- **Job:** the grip of a hand-held corn butterer, held in a fist up to 95 mm wide that closes comfortably on 40 to 50 mm.
- **Datum:** centre of the socket's mouth in the tool's flat lower face, an oval 63 × 54 mm; z points up into the tool.
- **Mating socket:** square, 24.6 mm wide at the face, narrowing evenly to 14 mm at its end 17 mm up, corners cut 2.2 mm. The handle must seat on the face, stay central and not turn.
- **Load:** 100 N from any side, 121 mm above the face, with the handle held at its far end.
- **Limits:** 140 mm below the face; 80 g.
- **Surroundings:** buttery hands, hot washing-up water.
- **Quantity:** 100 a year.

At 46 mm thick and 108 mm long, a solid grip would weigh well over 150 g. This one is hollow with a 2.5 mm wall, about 65 g in ABS. It is filament-printed with solid fill, dome up, so the grip carries few support scars. The hollow closes in a cone 50° from upright, which needs no supports.

Two ring grooves, 2.4 mm deep, would leave 0.1 mm of that wall. A ramped rib behind each, 5 mm high at the first and 3 mm at the second, brings it back to 5.1 and 3.1 mm. These remain the weakest places: I estimate up to 14.5 MPa at the notches under 100 N, against 18 MPa across the layers. That needs a test.

The solid peg tapers from 24 to 14 mm over 16 mm. Its flats stop it turning, and 0.3 mm a side is left for glue. It ends 1 mm short of the socket's end, so the shoulder always seats.

CAD program (CadQuery, mm):

```python
"""Handle."""

import math
import cadquery as cq

WALL, FLOOR = 2.5, 4  # six beads round the hollow; a solid floor at the shoulder
EDGE_BREAK = 0.4
HANDLE_D, HANDLE_LENGTH = 46, 108
BARREL_LENGTH, DOME_R = 87, 22.5
GROOVES, GROOVE_WIDTH, GROOVE_DEPTH = (28, 58), 3, 2.4  # from the shoulder
GROOVE_RIBS = ((5, 24), (3, 14))  # height and length behind each groove: their ramps lead the bending round the notch
ROOF_ANGLE = 50  # from upright, so that the hollow closes without supports
PEG_ROOT, PEG_TIP, PEG_LENGTH, PEG_CORNER = 24, 14, 16, 2


def peg_section(z):
    """The peg's square with its corners taken off, z above the shoulder."""
    side = PEG_ROOT + (PEG_TIP - PEG_ROOT) * z / PEG_LENGTH
    section = cq.Sketch().rect(side, side).vertices().chamfer(PEG_CORNER).reset()
    return section.moved(cq.Location((0, 0, z)))


# Grip: a barrel with two ring grooves and a domed end
radius, dome_z = HANDLE_D / 2, DOME_R - HANDLE_LENGTH
profile = cq.Workplane("XZ").lineTo(radius - EDGE_BREAK, 0).lineTo(radius, -EDGE_BREAK)
for at in GROOVES:
    top, bottom = -at + GROOVE_WIDTH / 2, -at - GROOVE_WIDTH / 2
    arc_x = radius - GROOVE_DEPTH + GROOVE_WIDTH / 2
    profile = (
        profile.lineTo(radius, top + EDGE_BREAK)
        .lineTo(radius - EDGE_BREAK, top)
        .lineTo(arc_x, top)
        .threePointArc((radius - GROOVE_DEPTH, -at), (arc_x, bottom))
        .lineTo(radius - EDGE_BREAK, bottom)
        .lineTo(radius, bottom - EDGE_BREAK)
    )
handle = (
    profile.lineTo(radius, -BARREL_LENGTH)
    .lineTo(math.sqrt(DOME_R**2 - (BARREL_LENGTH + dome_z) ** 2), -BARREL_LENGTH)
    .threePointArc((DOME_R * math.sqrt(0.5), dome_z - DOME_R * math.sqrt(0.5)), (0, -HANDLE_LENGTH))
    .close()
    .revolve(360, (0, 0, 0), (0, 1, 0))
)

# Hollow, with a rib behind each groove and a pointed roof under the dome
bore, run = HANDLE_D / 2 - WALL, 1 / math.tan(math.radians(ROOF_ANGLE))
ribs = []
for at, (height, length) in zip(GROOVES, GROOVE_RIBS):
    ribs += [
        (bore, -at + length / 2),
        (bore - height, -at + GROOVE_WIDTH / 2),
        (bore - height, -at - GROOVE_WIDTH / 2),
        (bore, -at - length / 2),
    ]
# The roof's peak and eaves both lie one wall inside the dome
peak, eaves = WALL - HANDLE_LENGTH, (DOME_R - WALL) * math.sin(math.radians(2 * ROOF_ANGLE))
hollow = (
    cq.Workplane("XZ")
    .polyline([(0, -FLOOR), (bore, -FLOOR), *ribs, (bore, dome_z), (eaves, peak + eaves * run), (0, peak)])
    .close()
    .revolve(360, (0, 0, 0), (0, 1, 0))
)

# Peg: its flats centre the handle and keep it from turning
peg = (
    cq.Workplane("XY")
    .placeSketch(peg_section(0), peg_section(PEG_LENGTH))
    .loft(ruled=True)
    .faces(">Z")
    .edges()
    .chamfer(EDGE_BREAK)
)

result = handle.cut(hollow).union(peg)
```
